Please design the seal under a side cover of a robot wrist. One side houses a belt, the other wires; both are dry inside, and metal dust must stay out. The joint runs round two centres 180 mm apart, like a racetrack. Measured from those centres and the straight lines between them, the housing and cover touch from 97 to 119 mm. Eight M6 screws lie at 108 mm: round the first centre at 90, 150, 210 and 270°, round the second at -90, -30, 30 and 90°, with 0° pointing from the first to the second. On the straight sides they are 180 mm apart. The cover comes off whenever the belt is changed. Two per robot, 2,000 a year.

With no oil or pressure behind it, the joint only has to close gaps against dust. The long stretch between screws is the hard place: the cover can lift a little there, and a soft layer follows it where bare metal would not. So this is a flat ring of NBR, 1 mm thick, which can be used again after the cover has been off.

It is die-cut from sheet, and a steel-rule die costs little. The band runs from 97 to 118 mm, 21 mm wide. Its inner edge ends with the metal, so no rubber hangs into the path of the belt, and its outer edge stays 1 mm inside the cover's, where it doesn't show or catch.

Eight 6.6 mm holes let the screws through and hold the gasket in place while the cover goes on. They lie in the middle of the band, with about 7 mm of rubber on each side.

The model, in build123d:

```python
"""Wrist gasket."""

import math
from build123d import *

CLEAR = {3: 3.4, 4: 4.5, 5: 5.5, 6: 6.6, 8: 9, 10: 11, 12: 13.5, 16: 17.5, 20: 22, 30: 35}
GASKET = 1
CROSS_X = 180
WRIST_OUTLINE = [(0, 0, 124), (CROSS_X, 0, 124)]


def polar(r, angle, x=0, y=0):
    return x + r * math.cos(math.radians(angle)), y + r * math.sin(math.radians(angle))


def belt(circles, inset=0):
    """The outline drawn taut round circles (x, y, r), listed anticlockwise; one with a negative r presses on it from outside."""
    circles, ways, edges = [(x, y, r - inset) for x, y, r in circles], [], []
    for (x0, y0, r0), (x1, y1, r1) in zip(circles, circles[1:] + circles[:1]):
        ways.append(math.degrees(math.atan2(y1 - y0, x1 - x0) - math.acos((r0 - r1) / math.hypot(x1 - x0, y1 - y0))))
    for k, (x, y, r) in enumerate(circles):
        start, sweep, (x1, y1, r1) = ways[k - 1], (ways[k] - ways[k - 1]) % 360 - 360 * (r < 0), circles[(k + 1) % len(circles)]
        edges.append(Edge.make_three_point_arc(*(polar(r, start + sweep * f, x, y) for f in (0, 0.5, 1))))
        edges.append(Edge.make_line(polar(r, ways[k], x, y), polar(r1, ways[k], x1, y1)))
    return Face(Wire(edges))


def plate(outline, thickness, *holes):
    """Flat sheet with groups of holes (diameter, points)."""
    with BuildPart() as sheet:
        with BuildSketch():
            add(outline)
            for d, points in holes:
                with Locations(*points):
                    Circle(d / 2, mode=Mode.SUBTRACT)
        extrude(amount=thickness)
    return sheet.part


WRIST_COVER_HOLES = [polar(108, a) for a in (90, 150, 210, 270)] + [polar(108, a, CROSS_X) for a in (-90, -30, 30, 90)]

result = plate(belt(WRIST_OUTLINE, 6) - belt(WRIST_OUTLINE, 27), GASKET, (CLEAR[6], WRIST_COVER_HOLES))
```
